- Keeps a toy drone's battery from rattling by pressing it up against the walls above it.
- Datum: the inner floor of the battery door, a flat area of about 32 x 16 mm.
- The battery is a soft pouch, 35 x 20 mm and 11.5 g. Its underside is 2.0 mm above the floor when the cell is 9 mm thick.
- Cells vary from 8.5 to 9.5 mm, so the space varies from 2.5 to 1.5 mm.
- The push must stay gentle, a few newtons, because the pouch must not be dented and a child closes the door.
- Indoor use; 200,000 a year.

The space changes by 1 mm between the thinnest and the thickest cell, so the pad must stay in contact at 2.5 mm and still be soft at 1.5 mm. A moulded spring rib would press on a line and could mark the pouch. Soft open-cell foam spreads the load.

A thickness of 3 mm is squeezed by 17 % under a thin cell, 33 % under a normal one and 50 % under a thick one. For foam that gives 20 kPa at 40 %, an area of 20 x 8 mm pushes with 0.02 x 160 = 3.2 N at that squeeze. This is far above the cell's own weight of 0.11 N, yet light enough for a child to close the door.

The pad fits well inside the flat floor. It is die cut from sheet, with corners rounded by 0.5 mm.

CAD program (CadQuery, mm):

```python
"""Cell pad."""

import cadquery as cq

CELL_PAD, PAD_ROUND = (20, 8, 3), 0.5  # soft open-cell polyurethane, 20 kPa at 40 %; the cell squeezes it to 2


def foam_pad(length, width, thickness):
    return (
        cq.Workplane("XY")
        .box(length, width, thickness, centered=(True, True, False))
        .edges("|Z")
        .fillet(PAD_ROUND)
    )


result = foam_pad(*CELL_PAD)
```
